Design the upper half of a prosthetic shank, between the lower half and the socket that holds the stump. The socket is replaced when the stump shrinks; this block stays.

Heights are from the ankle face, on the foot bolt's axis.
- Below: a 1 mm resin joint ends at 97 mm, on a plane 7° lower toward the rear. The oval there is 52 mm wide and 76 long.
- Two M8 rods, 24 mm ahead and behind, come up through the joint and end at 174 mm. They must be bonded here, and the rear one pulls 1.7 kN in each step.
- Above: the socket has an upright oval spigot, 49.4 x 79.4 mm, whose foot is at 153 mm. It alone sets height and turn. Round it a shoulder of about 66 x 96 mm lies on 1 mm of resin, parallel to the lower joint, at 164 mm.

Two nuts on the rods press the spigot down with 3.75 kN each. Add 1,200 N of weight and 58 N m of bending. It must be light and stand sweat. 60 a year.

Under the spigot, 8.7 kN on about 2,800 mm² and 58 N m of bending add up to about 5 MPa. Spruce takes that on its end grain but not across it, so the light blank is sawn with its grain upright.

The socket's seat is an oval cup of 50 x 80 mm with its floor at 153 mm, which leaves 0.3 mm of play round the spigot. An oval can't turn, so it fixes the socket's direction without a pin. The top slopes 7°, so the cup is about 15 mm deep in front and 5 at the rear.

The rod holes are 8.3 mm. Each nut pulls its rod up with 3.75 kN, which the bond carries at 2.4 MPa on 59 mm at the rear and at 2.7 MPa on 53 mm in front. That is under half of the 6 MPa or so at which spruce shears along its grain. The step's 1.7 kN pulls the rear rod the other way, down at the joint, so it doesn't add to this. Cup and holes are milled in one set-up in the square blank, so they line up with each other. Then the outside is carved from both sides, widening from the joint to an oval of 68 x 98 mm that leaves a rim round the cup, 9 mm thick at the top and about 4 at the cup's floor in front. The cup and the outside are sealed.

CAD program (FreeCAD, mm):

```python
"""Upper block."""

import math
import FreeCAD as App
import Part
from FreeCAD import Vector

shank_rows = [  # height, half width, front y, rear y
    (0, 29, -53, 48),
    (14, 29, -46, 45),
    (40, 28.5, -40, 43),
    (96, 26, -37, 39),
    (125, 26.5, -39, 40),
    (148, 30, -44, 44),
    (163, 34, -49, 49),
]
seam_h, seam_t, seam_tilt, shank_h = 96, 1, 7, 163
rod_l = 165
rod_pitch = 48
rod_h = 9
rod_hole_d = 8.3
cup_w, cup_l, cup_floor_h = 50, 80, 153  # the oval pocket that sets the socket's height, angles and turn


def fair(rows):
    """The batten curve (natural cubic spline) through rows of sizes; the knots are the first column."""
    knots = [row[0] for row in rows]
    gaps = [b - a for a, b in zip(knots, knots[1:])]
    bend = [[0.0] * len(rows[0]) for _ in rows]
    for _ in range(30):
        for k, (g, h) in enumerate(zip(gaps, gaps[1:]), 1):
            around = zip(rows[k - 1], rows[k], rows[k + 1], bend[k - 1], bend[k + 1])
            bend[k] = [(6 * ((c - b) / h - (b - a) / g) - g * p - h * q) / (2 * (g + h)) for a, b, c, p, q in around]

    def row_at(t):
        k = min(max(sum(knot <= t for knot in knots) - 1, 0), len(gaps) - 1)
        v = (t - knots[k]) / gaps[k]
        u = 1 - v
        ends = zip(rows[k], rows[k + 1], bend[k], bend[k + 1])
        return [u * a + v * b + ((u**3 - u) * p + (v**3 - v) * q) * gaps[k] ** 2 / 6 for a, b, p, q in ends]

    return row_at


def steps(start, end, count):
    return [start + (end - start) * k / count for k in range(count + 1)]


shank_at = fair(shank_rows)


def shank_section(h):
    """An oval parallel to the seam, with its centre at height h."""
    _, half, y0, y1 = shank_at(h)
    slope = math.tan(math.radians(seam_tilt))
    points = []
    for angle in steps(90, 450, 60)[:-1]:
        a = math.radians(angle)
        y = (y1 - y0) / 2 * math.sin(a)
        points.append(Vector(half * math.cos(a), (y0 + y1) / 2 + y, h - y * slope))
    curve = Part.BSplineCurve()
    curve.interpolate(Points=points, PeriodicFlag=True, Parameters=steps(0, len(points), len(points)))
    return Part.Wire(curve.toShape())


rod_places = [(0, side * rod_pitch / 2) for side in (-1, 1)]


def upper_blank():
    sections = [shank_section(h) for h in steps(seam_h + seam_t, shank_h, 16)]
    return Part.makeLoft(sections, True, False, False, 8)


def rod_holes():
    return [Part.makeCylinder(rod_hole_d / 2, rod_l, Vector(x, y, rod_h)) for x, y in rod_places]


def cup():
    """The oval pocket in the top of the shank."""
    rim = Part.Ellipse(
        Vector(0, cup_l / 2, cup_floor_h),
        Vector(-cup_w / 2, 0, cup_floor_h),
        Vector(0, 0, cup_floor_h),
    )
    floor = Part.Face(Part.Wire(rim.toShape()))
    return floor.extrude(Vector(0, 0, rod_h + rod_l - cup_floor_h))


block = upper_blank().cut(cup())
for hole in rod_holes():
    block = block.cut(hole)

result = block
Part.show(result)
```
